- Rocking shaft across a parts feeder; it swings a lever at each end through 12°.
- Datum: the feeder's middle, x along the shaft.
- It turns in two bronze bushes, bore 16 mm, from x = ±103 to ±119. Set collars follow outside them.
- Levers 19 mm thick, bore 16 mm, centred at x = ±158.25, each held by a 5 mm spring pin.
- Each feeder has two such shafts. One carries a belt pulley, the other a stop arm; both are pinned at x = 95.2 with a 5 mm pin.
- Torque up to 20 N m at the pulley, shared by both levers, which must stay in step.
- No lubrication beyond the oil in the bushes. 800 a year.

One through shaft keeps both levers in step; two stub shafts would need a second drive. The far lever is 253 mm from the pulley's pin. With half the torque, 10 N m, the shaft twists about 0.3° over that length.

It is plain round bar, 16 mm, sawn to 335.5 mm so that it ends flush with the levers, and ground to 15.95 mm to run freely in the bushes. Stainless 303 cuts well and needs no plating, which would change the fit.

There are no keyways or steps. Three 5 mm cross holes, all in one direction, take the pins. At the pulley's hole, 20 N m gives a nominal shear stress of about 34 MPa, which is low for this steel.

Pulley and stop arm use the same hole position, so one part serves at both ends of the feeder.

CAD program (FreeCAD, mm):

```python
"""Shaker shaft, drawn along z: z here is x in the brief, from the feeder's middle."""

import FreeCAD as App
import Part
from FreeCAD import Vector

PLUS_Y = Vector(0, 1, 0)

BELT_WIDTH = 15
PULLEY_FLANGE = 1.5
PULLEY_HUB = 9
BELT_PLAY = 1.4  # between a pulley's flanges


def hub_middle(width, flange, hub):
    """From a bought pulley's belt line to the middle of its hub, where the pin goes."""
    return (width + BELT_PLAY + hub) / 2 + flange


SHAKER_HALF = 145
ROCKER_T = 19
ROCKER_PLAY = 0.75  # gap between the side of the shaken frame and the flange of the lever's own bush
ROCK_SHAFT_D = 15.95
BUSH_FLANGE = 3
SHAKER_ROCKER_X = SHAKER_HALF + ROCKER_PLAY + BUSH_FLANGE + ROCKER_T / 2
SHAKER_SHAFT_ENDS = (-SHAKER_ROCKER_X - ROCKER_T / 2, SHAKER_ROCKER_X + ROCKER_T / 2)
FEEDER_BELT_X = 81
PULLEY_PIN_X = FEEDER_BELT_X + hub_middle(BELT_WIDTH, PULLEY_FLANGE, PULLEY_HUB)
HOLE_D = 5
HOLE_DEPTH = 16
SHAKER_SHAFT_HOLES = [Vector(0, 8, x) for x in (-SHAKER_ROCKER_X, PULLEY_PIN_X, SHAKER_ROCKER_X)]

z0, z1 = SHAKER_SHAFT_ENDS
shaft = Part.makeCylinder(ROCK_SHAFT_D / 2, z1 - z0, Vector(0, 0, z0))
for point in SHAKER_SHAFT_HOLES:
    shaft = shaft.cut(Part.makeCylinder(HOLE_D / 2, HOLE_DEPTH, point, -PLUS_Y))

result = shaft
Part.show(result)
```
